Design target: 0.7 N of lift per blade at 7,000 rpm and 1.35 N at 10,000 rpm, with as little power as possible, since flight time is short. The rotor belongs to a 550 g folding quadcopter, has two such blades, and turns anticlockwise seen from above.

The blade swings freely on a 2 mm steel pin that stands parallel to the rotor axis, 8.5 mm from it. It sits between two bars 7 mm wide with a 4.7 mm gap. Spin alone opens it; at rest the owner folds it by hand. The nearest part of the body is 93 mm from the rotor axis, and the tip must not touch it.

Expect knocks from grass and bags, dry air, and 0 to 40 °C. Each craft takes four of this hand, so 240,000 a year.

Lift costs least power on a large disc, so the blade is 82 mm long from its pin. The tip runs at 90.5 mm radius, 2.5 mm inside the limit.

The tip moves fastest, so the pitch falls from 17.5° near the root to 10°. The chord narrows from about 21 mm at a quarter of the span to 7 mm near the tip, and the thickness from 3 to 0.9 mm.

The blade weighs about 2.1 g. At 10,000 rpm it pulls 0.0021 × 0.041 × 1,047² = 94 N. The narrowest section, where it leaves the root, is about 5 × 2 mm, so the pull alone makes near 10 MPa there. Lift bends it too: 1.35 N about 55 mm out is 74 N mm, which on 5 × 2² / 6 = 3.3 mm³ makes 22 MPa. The pull on the rising blade bends it the other way, so about 32 MPa is the most to expect in steady flight. Moulded glass-filled nylon carries that and gives every blade the same twisted shape.

The root is a 6.6 mm disc, 4.4 mm high, with 0.15 mm of play to each bar. Its 2.1 mm bore turns freely on the pin. The blade rises 2.2° toward its tip.

The part in CadQuery (millimetres):

```python
"""Anticlockwise blade."""

import math
import cadquery as cq

ROOT_H = 4.4
ROOT_D = 6.6
BLADE_PIN = 2
BLADE_L = 82
BLADE = [(2, 2.2, -2.2, 8, 3), (5, 2.9, -3, 13, 2.6), (8.5, 4.1, -5.6, 17, 2.2), (12.5, 5.2, -11.4, 17.5, 1.9), (18, 5.9, -14.6, 17, 1.8), (28, 6.2, -14.4, 15.5, 1.7), (40, 6, -12.2, 13.5, 1.5),
         (54, 5.3, -9.2, 12, 1.35), (67, 4.2, -6.2, 11, 1.2), (76, 3, -4, 10, 1.1), (80.5, 1.8, -2.4, 10, 1), (BLADE_L, 0.6, -1.2, 10, 0.9)]  # span, leading edge, trailing edge, pitch angle, thickness
BLADE_EDGE, CONING = 0.6, 2.2


def chord_point(row, t, lift=0.0):
    """A point of a blade's section, t of the way from its leading to its trailing edge, `lift` of the thickness above its camber line."""
    span, lead, trail, pitch, thick = row
    y = lead + (trail - lead) * t
    hump = 4 * t ** 0.8 * (1 - t ** 0.8)
    z = span * math.tan(math.radians(CONING)) + y * math.tan(math.radians(pitch)) + 0.03 * (lead - trail) * hump + lift * (BLADE_EDGE + (thick - BLADE_EDGE) * hump)
    return cq.Vector(span, y, z)


def blade_shape():
    """A blade along +x from its pivot, for a rotor that turns counter-clockwise seen from above."""
    sections = []
    for row in BLADE:
        top, bottom = ([chord_point(row, k / 6, lift) for k in range(7)] for lift in (0.5, -0.5))
        sections.append(cq.Wire.assembleEdges([
            cq.Edge.makeSpline(top, parameters=list(range(7))),
            cq.Edge.makeLine(top[-1], bottom[-1]),
            cq.Edge.makeSpline(bottom[::-1], parameters=list(range(7))),
            cq.Edge.makeLine(bottom[0], top[0]),
        ]))
    root = (
        cq.Workplane("XZ")
        .polyline([(0, -ROOT_H / 2), (-(ROOT_D / 2 - 0.05), -ROOT_H / 2), (-ROOT_D / 2, 0), (-(ROOT_D / 2 - 0.05), ROOT_H / 2), (0, ROOT_H / 2)])
        .close()
        .revolve(360, (0, 0), (0, 1))
    )
    pin_hole = cq.Workplane("XY").circle((BLADE_PIN + 0.1) / 2).extrude(3, both=True)
    return cq.Workplane(obj=cq.Solid.makeLoft(sections)).union(root).cut(pin_hole)


result = blade_shape()
```
